- The middle of an electric gripper: it encloses the motor and driver, and carries the jaw block under the mounting plate.
- Datum: the gripper's axis and the jaw block's top face.
- Plate above and block below are both 96 x 76 mm. Each is held by four M4 screws on 84 x 60; they reach 6 mm into the case from above and 8 mm from below.
- The motor stands on the block, on the axis: 45 diameter for 44 mm, then a brake of 26 diameter for 14 mm. The plate has a pocket of 28 diameter, 7 deep, for the brake's end.
- A driver of 8 x 34 x 30 mm stands on the block, its middle 28 mm to one side on the long axis.
- A 5 mm lead in a rubber bush for a 7 mm hole comes in on the driver's side, about 17 mm up.
- Load: 5 kg in all, at up to 2 g.
- Wiped daily. 100 a year.

Motor and brake need 58 mm, and the plate's pocket takes up to 7, so a case 52 mm long leaves 1 mm over the brake.

It is a ring milled from a block of 6061. An extrusion would need its own die for 100 pieces, and both ends need tapping anyway. Outside it is 94 x 74 mm, 1 mm inside its neighbours all round, which hides small errors at the joints.

The room is 72 x 66 mm. That leaves 4 mm walls on the long sides and 11 mm at the ends, where the M4 threads sit with 3 mm of metal outside them. The threads are 10 deep. Room for the threads sets the end walls, not strength. The inside corners have a 10 mm radius, so a stout cutter can reach the full depth. The 7 mm lead hole goes through the end wall beside the driver. The case is painted.

The part in CadQuery (millimetres):

```python
"""Gripper case."""

import cadquery as cq

GRIP_SIZE = (96, 76)
GRIP_CORNER = 6
GRIP_CASE = 52
GRIP_SCREWS = (84, 60)
GRIP_ROOM = (72, 66)
GRIP_LEAD = 7

GRIP_WALL = (GRIP_SIZE[0] - 2 - GRIP_ROOM[0]) // 2
GRIP_LEAD_AT = (1 - GRIP_SIZE[0] / 2, 0, GRIP_CASE / 3)

room = cq.Workplane("XY").rect(*GRIP_ROOM).extrude(GRIP_CASE).edges("|Z").fillet(10)

screws = cq.Workplane("XY").rect(*GRIP_SCREWS, forConstruction=True).vertices().circle(2).extrude(10)

lead = cq.Workplane("YZ", origin=GRIP_LEAD_AT).circle(GRIP_LEAD / 2).extrude(GRIP_WALL + 1)

case = (
    cq.Workplane("XY")
    .rect(GRIP_SIZE[0] - 2, GRIP_SIZE[1] - 2)
    .extrude(GRIP_CASE)
    .edges("|Z")
    .fillet(GRIP_CORNER - 1)
    .cut(room)
    .cut(screws)
    .cut(screws.translate((0, 0, GRIP_CASE - 10)))
    .cut(lead)
)

result = case
```
